Please design the screw that a turner's key drives in a lathe chuck. It moves a sliding bar back and forth.

Measure along the screw's axis from the middle of the bar's travel. The bar is 66 mm long, has a 22 × 2 mm trapezoidal thread right through, and moves 26 mm to either side. It never clamps in the first 25 mm from its stop on the stud side. On the far side a fixed stud, with a 3 mm grease hole in its face, stands at 68 mm. On the key side a fixed ring with a 26 mm bore stands at 74 mm, and in front of it is a chamber 32 mm across, from 66 to 74 mm. Elsewhere the bore is 23 mm, narrowing to 19.5 mm near the stud. The chuck's rim is about 107 mm out on the key side, and nothing may protrude.

The key is 14 mm square and gives 190 Nm. Clamping pushes toward the stud with 130 kN; opening pulls toward the ring with up to 91 kN. End play is 0.1 mm. Greased, 1,500 a year.

Thrust passes through the ends, so those sections come first. The tip neck is 19 mm, below the thread's root so that the screw can enter the bar: 130 kN / 284 mm² = 460 MPa. Its end is chamfered to a 16 mm face. A small face keeps the friction radius small, so more of the key's torque becomes thrust. The price is pressure: less the grease hole, the face bears 130 kN / 194 mm² = 670 MPa. That is below the core's yield point of about 900 MPa, but the face turns under it and can seize if it runs dry.

The thread is 109 mm long, from 50 mm on the stud side to 59 mm on the key side. The whole bar is engaged whenever it clamps. A second 19 mm neck is the thread's run-out; in opening it carries 91 kN / 284 mm² = 320 MPa plus torsion.

A 31 mm collar, 6.9 mm thick, takes the opening pull on the ring. The 25.8 mm head ends at 95 mm, inside the rim. Its square socket is broached 16 mm deep over a 14.5 mm pilot hole, with 3 mm below for chips.

31CrMoV9 is turned, threaded and nitrided, which hardens the flanks with little distortion of the pitch.

The part in build123d (millimetres):

```python
"""Spindle. z = 0 is the tip's face, 68 mm to the stud side of the middle of the bar's travel; z rises toward the key."""

from build123d import *

END_PLAY = 0.1
FLOAT = 0.2  # off the shaft where a piece finds its own centre
TRAVEL = 52  # of the bar, 26 to either side of the middle
BAR_L = 66
SPINDLE_D = 22
THREAD_END = 50
NECK_D = 19
TIP_Y = 68
HEAD_D, HEAD_Y, COLLAR_D, COLLAR_Y, COLLAR_T = 26, 95, 31, 74, 7
SQUARE, SQUARE_DEPTH, CHIP_ROOM, PILOT_OVER, SOCKET_R = 14, 16, 3, 0.5, 0.6


def bore(plane, d, start, end):
    """Takes a round hole along the plane's normal out of the piece in work."""
    add(Solid.make_cylinder(d / 2, abs(end - start), plane.offset(min(start, end))), mode=Mode.SUBTRACT)


def stepped(*steps):
    """Half section of a shaft from (diameter, length, chamfer at the start, chamfer at the end), rising from z = 0."""
    points, z = [], 0
    for d, length, first, last in steps:
        points += [(d / 2 - first, z), (d / 2, z + first), (d / 2, z + length - last), (d / 2 - last, z + length)]
        z += length
    return list(dict.fromkeys(points))


def turned(outline):
    """The solid that a half section gives, closed to the axis."""
    points = dict.fromkeys([(0, outline[0][1]), *outline, (0, outline[-1][1])])
    return Solid.revolve(Face(Wire.make_polygon([(r, 0, z) for r, z in points])), 360, Axis.Z)


THREAD_L = THREAD_END + (BAR_L + TRAVEL) / 2
SPINDLE = stepped((NECK_D, TIP_Y - THREAD_END, 1.5, 0), (SPINDLE_D, THREAD_L, (SPINDLE_D - NECK_D) / 2, 0),
                  (NECK_D, COLLAR_Y - COLLAR_T + THREAD_END - THREAD_L, 0, 0), (COLLAR_D, COLLAR_T - END_PLAY, 0.5, 0),
                  (HEAD_D - FLOAT, HEAD_Y - COLLAR_Y + END_PLAY, 0, 1))
outline = SPINDLE
flats = SQUARE
sides = 4
depth = SQUARE_DEPTH

top = outline[-1][1]
with BuildPart() as screw:
    add(turned(outline))
    with BuildSketch(Plane.XY.offset(top)) as socket:
        RegularPolygon(flats / 2, sides, major_radius=False, rotation=180 / sides)
        fillet(socket.vertices(), SOCKET_R)
    extrude(amount=-depth, mode=Mode.SUBTRACT)
    bore(Plane.XY, flats + PILOT_OVER, top, top - depth - CHIP_ROOM)

result = screw.part
```
